- Joins a swivel caster to the arm that presses it on the floor, at the rear of an automatic vehicle. Left and right arms are mirror images.
- Datum: centre of the caster's top plate, on its upper face.
- Caster: plate 100 × 85 mm, four M8 screws at (±40, ±30), reaching 8 mm above the plate. The wheel trails by 24 mm.
- Arm: an upright steel plate 12.7 mm thick, its middle 33 mm outboard. It offers a level seat at z = 0 from 64 to 120 mm ahead, and a step at 120. The joint is welded.
- Headroom is 14 mm above the datum, because a tray lies over it when the arm swings up.
- Load: 1,300 N at rest with the payload off centre, 2,600 N over thresholds.
- 600 a year.

With 14 mm of headroom there is no space for ribs or nuts, so the pad is a plain plate, 12.7 mm thick, with the M8 threads cut through it. S355 is laser cut and tapped.

Over the caster it measures 102 × 86 mm, just covering the caster's plate. From there it tapers to a tongue 40 mm wide that lies on the arm's seat and ends at the step. The tongue overhangs the arm on both sides, which gives each weld a ledge.

The caster stands to one side of the arm, so bending is worst on a slanting line past the inner corner of the seat's end, 64 mm ahead and 27 mm outboard. The trailing wheel acts 92 mm from that corner, so 2,600 N makes 239 N m. Square to this lever the plate is 78 mm wide, and the stress is 115 MPa, a third of the steel's yield strength.

Being flat and threaded right through, the same piece turned over serves the other side.

The part in FreeCAD (millimetres):

```python
"""Caster pad. About the rear caster; its tongue is welded into the arm's step."""

import FreeCAD as App
import Part
from FreeCAD import Vector


def four(x, y, centre=(0, 0)):
    return [(centre[0] + i * x, centre[1] + j * y) for j in (-1, 1) for i in (-1, 1)]


T13 = 12.7
CASTER_Y = 320
CASTER_BOLTS = four(40, 30)
PAD_Y = (200, 256)


def holes(piece, d, depth, spots):
    """Drills the piece at each spot, up from its underside."""
    return piece.cut([Part.makeCylinder(d / 2, depth, Vector(x, y, 0)) for x, y in spots])


shape = [(51, -43), (51, 43), (-51, 43), (-51, -43), (5, PAD_Y[0] - CASTER_Y), (45, PAD_Y[0] - CASTER_Y)]
outline = Part.makePolygon([Vector(x, y, 0) for x, y in shape + shape[:1]])
pad = Part.Face(outline).extrude(Vector(0, 0, T13))
pad = pad.makeFillet(5, [e for e in pad.Edges if e.BoundBox.ZLength > T13 / 2])
pad = holes(pad, 8, T13, CASTER_BOLTS)

result = pad
Part.show(result)
```
